Irrigation spray must not blow straight into a cart's cooling fan. This cover stands on the outside of an aluminium door, over the air inlet.

Datum: the centre of the inlet, on the door's outer face.
- The inlet is a 76 mm round hole for an 80 mm fan. The cover should offer the air at least as much area as the hole.
- The door's screws have 7.6 mm heads, 125 mm to either side at 62 mm up, and on the middle line at 62 mm down. A hex key must reach them with the cover in place.
- The door is 2 mm thick, of 5052 aluminium, and the cover stays on it for good.
- Motors stand 161 mm to either side, and a tyre runs 90 mm out from the door.
- 100 a year, without tooling.

Air has to turn a corner that water does not follow, so I use a box with an open underside. It is folded from 2 mm 5052 sheet, the door's own alloy, so the two weld well. It is 130 mm wide, about 110 mm high and 40 mm deep, with skirts at the top and both sides only.

The front has no slots, because they would lie straight in front of the inlet. Spray at 5 m/s crosses the 38 mm behind the front in 8 ms and falls only 0.3 mm on the way, so it would blow into the inlet and not fall out below. The bend reliefs at the upper corners, 4 mm wide, face the door about 40 mm outside the inlet, so spray that enters there runs down the door beside it.

The air comes in through the open underside alone, and that sets the depth: 126 x 38 = 4,790 mm², 250 mm² more than the inlet's 4,540 mm². A cover 35 mm deep would give 126 x 33 = 4,160 mm², 380 mm² too little.

The lower end stops about 4 mm above the bottom screw's head, and the upper screws lie 60 mm outside the skirts, so a key reaches all three.

CAD program (CadQuery, mm):

```python
"""Fan hood."""

import math
import cadquery as cq

BOX_T = 2
SEAM = 0.3
HOOD_W, HOOD_H, HOOD_D = 130, 112, 40  # so deep that the open underside passes as much air as the inlet


def fold(reach, length, t, r):
    """A square bend along y, from a flat top at z = 0 down to a skirt whose outside is at x = reach."""
    b = r + t
    x, s = reach - b, math.sqrt(0.5)
    return (
        cq.Workplane("XZ")
        .moveTo(x, 0)
        .threePointArc((x + b * s, b * s - b), (reach, -b))
        .lineTo(reach - t, -b)
        .threePointArc((x + r * s, r * s - b), (x, -t))
        .close()
        .extrude(length / 2, both=True)
    )


def pan(x, y, deep, edges):
    """A plate of the box's sheet, its top at z = 0, with skirts at those edges; x and y reach to their outsides.

    The edges are given by their angles from +x.
    """
    t, b = BOX_T, 2 * BOX_T
    body = (
        cq.Workplane("XY")
        .rect(2 * (x - b), 2 * (y - b))
        .extrude(-t)
        .rarray(2 * (x - b), 2 * (y - b), 2, 2)
        .rect(2 * t, 2 * t)
        .cutBlind(-t)
    )
    for angle in edges:
        reach, long = (x, y) if angle % 180 == 0 else (y, x)
        skirt = (
            cq.Workplane("XY")
            .box(t, 2 * (long - t - SEAM), deep - b, centered=(False, True, False))
            .translate((reach - t, 0, -deep))
            .union(fold(reach, 2 * (long - b - t), t, t))
        )
        body = body.union(skirt.rotate((0, 0, 0), (0, 0, 1), angle))
    return body


def make_fan_hood():
    """Origin: the middle of the front; y points up. The front is plain, and the air comes in through the open underside."""
    return pan(HOOD_W / 2, HOOD_H / 2, HOOD_D, (0, 90, 180))


result = make_fan_hood()
```
